- Job: keep a slack chain strand off the electric cables that cross beneath it in a pallet shuttle.
- Stands on the flat top of an aluminium strut, 20 mm wide. Datum: strut top, its front face, and the shuttle's middle (x = 0).
- The duplex chain runs along x. Its lower edge is 16.4 above the strut top, and it lies from 4.7 to 45 in front of the front face. It moves about 145 mm to and fro and weighs about 10 N here.
- Cables cross at right angles, lying on the strut. At x = −168, −132, −104 and −90 they are 4 mm thick; at −146 and −19, 7 mm; at −56 and 4, 6.5 mm; at −75, 9 mm.
- A sprocket begins at x = −221; a notch in the strut begins at x = 78.
- Goes in after chain and cables are in place. No grease on the cables.
- 200 a year; no mould.

The chain may rub here without grease, so I choose acetal. At 200 a year it is milled from plate.

The block is 283 x 64 x 15 mm. Its back stands 1.4 mm under a tight chain, which touches it only when the strand sags. It reaches 48.5 mm out from the strut's front face, past the longest chain pin at 45, so cables are roofed over for the chain's whole width.

Nine grooves in the underside hold the cables. Each is as deep as its cable and 1 to 3 mm wider, so the block comes down on the strut and not on the insulation. Over the thickest cable 6 mm of roof remains. The grooves run right through from front to back, which lets the guide slide in over cables that are already laid.

Four M6 screws stand beside the grooves, over the strut and clear of the chain. The two top end edges have 2 mm ramps, so that a link can't catch.

CAD program (CadQuery, mm):

```python
"""Left chain guide. z = 0 is the strut's top and x = 0 the shuttle's middle; the strut's front face lies at y = STRUT_Y, and -y is to the front."""

import cadquery as cq

STRUT_Y = -125.5
CHAIN_GUIDES = {"Left chain guide": ((-205, 78), (-190, -118, -37, 60)), "Right chain guide": ((126, 205), (133, 192))}  # from x to x; screws
CHAIN_GUIDE_Y, CHAIN_GUIDE_T, CHAIN_GUIDE_RAMP, CHAIN_GUIDE_SCREW_Y = (-174, -110), 15, 2, STRUT_Y + 8
MEMBER_TOP = 66
CONTROL_AT = (0, -238)
CONTROLLER_AT = (-168, CONTROL_AT[1])
TIE_H = 8.5
TWIN_PITCH = 8
DRIVE_SIZE, DRIVE_EARS = (85, 100, 35), (95, 0)
PLATE_UNITS = {
    "Travel drive": ((-70, -242), DRIVE_SIZE, DRIVE_EARS),
    "Lift drive": ((176, -242), DRIVE_SIZE, DRIVE_EARS),
    "Isolator": ((24, -223), (60, 26, 40), (74, 0)),
    "Contactor": ((24, -255), (60, 34, 52), (74, 0)),
    "Converter": ((24, -286), (70, 24, 36), (84, 0)),
}
DRIVE_TERMINALS = {"encoder": (-34, 40), "brake": (-20, 40), "motor": (-5, 40), "minus": (14, 40), "bus": (-12, -12), "stop": (-12, -30), "plus": (30, -26), "minus tap": (14, -40),
                   "link in": (-1, 45, TIE_H), "link out": (1, 45, TIE_H), "minus in": (-1, 36, TIE_H), "minus out": (1, 36, TIE_H), "plus in": (-1, -24, TIE_H)}
CONTROLLER_PLUGS = {"left": (-22, 53), "lift switches": (0, 53), "rear": (22, 53), "front": (-22, 41), "right": (22, 41), "battery": (36, -4),
                    "drives": (36, -22), "supply": (36, -40), "aerial": (-38, -27), "code reader": (-10, -54), "safety relay": (18, -54)}
STRAP_X = -95
BATTERY_SOCKETS = {"bus": (-1, -132, 111), "minus": (-1, -56, 102), "front service": (-1, -19, 102), "plus": (-1, 4, 102),
                   "charge plus": (1, -135, 98), "charge minus": (1, -123, 78), "coil": (1, -111, 92), "rear service": (1, STRAP_X - TWIN_PITCH / 2, MEMBER_TOP + TIE_H)}
POWER = 6.5
MOTOR = 9
END_TRUNK = 7
SIGNAL = 4
SERVO_CABLES = {"motor": MOTOR, "brake": SIGNAL, "encoder": SIGNAL}
CROSSINGS = {PLATE_UNITS[drive][0][0] + DRIVE_TERMINALS[name][0]: d for drive in ("Travel drive", "Lift drive") for name, d in SERVO_CABLES.items()}
CROSSINGS |= {CONTROLLER_AT[0] + CONTROLLER_PLUGS[name][0]: d for name, d in (("lift switches", SIGNAL), ("rear", END_TRUNK))}
CROSSINGS |= {BATTERY_SOCKETS[name][1]: d for name, d in (("bus", SIGNAL), ("minus", POWER), ("front service", END_TRUNK), ("plus", POWER))}
GROOVE_WIDTHS = {SIGNAL: 5, POWER: 8, END_TRUNK: 8, MOTOR: 12}
CLEARANCE = {3: 3.4, 4: 4.5, 5: 5.5, 6: 6.6, 8: 9, 10: 11, 12: 13.5}


def chain_guide_outline(piece):
    (start, end), _ = CHAIN_GUIDES[piece]
    return (
        cq.Workplane("XY")
        .moveTo(start, CHAIN_GUIDE_Y[0])
        .rect(end - start, CHAIN_GUIDE_Y[1] - CHAIN_GUIDE_Y[0], centered=False)
    )


def chain_guide_grooves(piece):
    """x, width and depth of each."""
    (start, end), _ = CHAIN_GUIDES[piece]
    return [(x, GROOVE_WIDTHS[diameter], diameter) for x, diameter in sorted(CROSSINGS.items()) if start < x < end]


piece = "Left chain guide"

guide = chain_guide_outline(piece).extrude(CHAIN_GUIDE_T).faces(">Z").edges("|Y").chamfer(CHAIN_GUIDE_RAMP)

for x, width, depth in chain_guide_grooves(piece):
    groove = (
        cq.Workplane("XY", origin=(x, sum(CHAIN_GUIDE_Y) / 2, 0))
        .rect(width, CHAIN_GUIDE_Y[1] - CHAIN_GUIDE_Y[0])
        .extrude(depth)
    )
    guide = guide.cut(groove)

result = (
    guide.faces(">Z")
    .workplane(origin=(0, 0, 0))
    .pushPoints([(x, CHAIN_GUIDE_SCREW_Y) for x in CHAIN_GUIDES[piece][1]])
    .hole(CLEARANCE[6])
)
```
